Two of these tie the left and right trucks of a rolling greenhouse bridge together and carry its deck; we need 80 a year. Take the middle of the member's top face as datum.

The flat end plates it meets are 1,884 mm apart. Each has four countersunk M6 holes, 13 mm either side of the centre line, 11 and 42 mm below the top. The deck and an electrics floor lie on top and are held on the centre line at -850, -550, -260, -75, 100, 370, 640 and 850 mm. Three clips for an 8 mm cable bundle go on one side at -700, -440 and -180.

Each member carries about 175 N, spread along it, and should sag less than 1 mm, because a drive shaft runs alongside. Stay within 28 mm of the centre line sideways and 90 mm below the top. The air is humid.

The member is long, straight and the same all along, and 80 a year use 150 m of it, so I extrude it in 6063-T6 and saw it to 1,884 mm.

The section is 40 wide and 50 high, and the member itself weighs 47 N, which adds to the 175. With I about 300,000 mm⁴, the two together sag it 5 × 222 × 1,884³ / (384 × 69,000 × 300,000) = 0.9 mm as a simple span, just under the limit.

The hollow is cross-shaped. That leaves solid corners for four 5 mm ports, which only need tapping M6, 20 mm deep, at each end. No brackets or welds are needed.

The top wall is 7 mm thick on the centre line, so the deck's M6 screws get a full thread straight into it. The side walls go down to 3 mm. The clips' M4 threads lie 4.5 mm below the top, where the metal is solid behind the face. Both members get these holes, so there is only one part to stock. Anodising protects it from the damp.

The model, in build123d:

```python
"""Cross member."""

from functools import cache
from build123d import *

RIGHT, BACK, UP = Vector(1, 0, 0), Vector(0, 1, 0), Vector(0, 0, 1)
SIDES = (-1, 1)
CUT = Mode.SUBTRACT
PITCH = {3: 0.5, 4: 0.7, 5: 0.8, 6: 1, 8: 1.25, 16: 2}
TAP_DRILL = {3: 2.5, 4: 3.3, 5: 4.2, 6: 5, 8: 6.8, 16: 14}
SPAN = 2000
TRUCK_W = 100
TIE_T = 8
MEMBER_W = 40
MEMBER_H = 50
MEMBER_L = SPAN - TRUCK_W - 2 * TIE_T
MEMBER_PORTS = [(y, z) for y in (-13, 13) for z in (-11, -42)]
MEMBER_CLIPS = (-700, -440, -180)
MEMBER_CLIP_Z = -4.5
DECK_SCREWS, FLOOR_SCREWS = (-850, -550, 850), (-260, -75, 100, 370, 640)


def facing(point, way):
    return Location(Plane(origin=point, z_dir=way))


def mirrored(half):
    return half + [(-u, v) for u, v in reversed(half)]


def boss(diameter, height, feet=((0, 0, 0),), way=UP, mode=Mode.ADD):
    with Locations(*(facing(foot, way) for foot in feet)):
        Cylinder(diameter / 2, height, align=(Align.CENTER, Align.CENTER, Align.MIN), mode=mode)


def drill(diameter, depth, mouths, face):
    boss(diameter, depth, mouths, -face, CUT)


def tap(size, depth, mouths, face):
    """A blind thread, drilled three pitches deeper. A through thread is a plain hole of its major diameter."""
    drill(size, depth, mouths, face)
    drill(TAP_DRILL[size], depth + 3 * PITCH[size], mouths, face)


def outline(points, outer, inner=None):
    """A polygon, given counter-clockwise, with its outside and inside corners rounded."""
    with BuildSketch() as shape:
        Polygon(*points, align=None)
        turns = [(Vector(b) - Vector(a)).cross(Vector(c) - Vector(b)).Z for a, b, c in zip(points[-1:] + points, points, points[1:] + points)]
        for radius, sign in ((outer, 1), (inner or outer, -1)):
            corners = [Vector(p) for p, turn in zip(points, turns) if turn * sign > 0]
            if radius and corners:
                fillet([v for v in shape.vertices() if any((Vector(v) - p).length < 0.01 for p in corners)], radius)
    return shape.sketch


def member_section():
    half = [(7, -47), (7, -37), (17, -37), (17, -16), (7, -16), (7, -7)]
    with BuildSketch() as section:
        RectangleRounded(MEMBER_W, MEMBER_H, 2, align=(Align.CENTER, Align.MAX))
        add(outline(mirrored(half), 1.5), mode=CUT)
        with Locations(*MEMBER_PORTS):
            Circle(TAP_DRILL[6] / 2, mode=CUT)
    return section.sketch


@cache
def make_cross_member():
    with BuildPart() as member:
        extrude(Plane.YZ * member_section(), MEMBER_L / 2, both=True)
        drill(6, 7, [(x, 0, 0) for x in DECK_SCREWS + FLOOR_SCREWS], UP)
        tap(4, 7, [(x, MEMBER_W / 2, MEMBER_CLIP_Z) for x in MEMBER_CLIPS], BACK)
        for side in SIDES:
            drill(6, 20, [(side * MEMBER_L / 2, y, z) for y, z in MEMBER_PORTS], RIGHT * side)
    return member.part


result = make_cross_member()
```
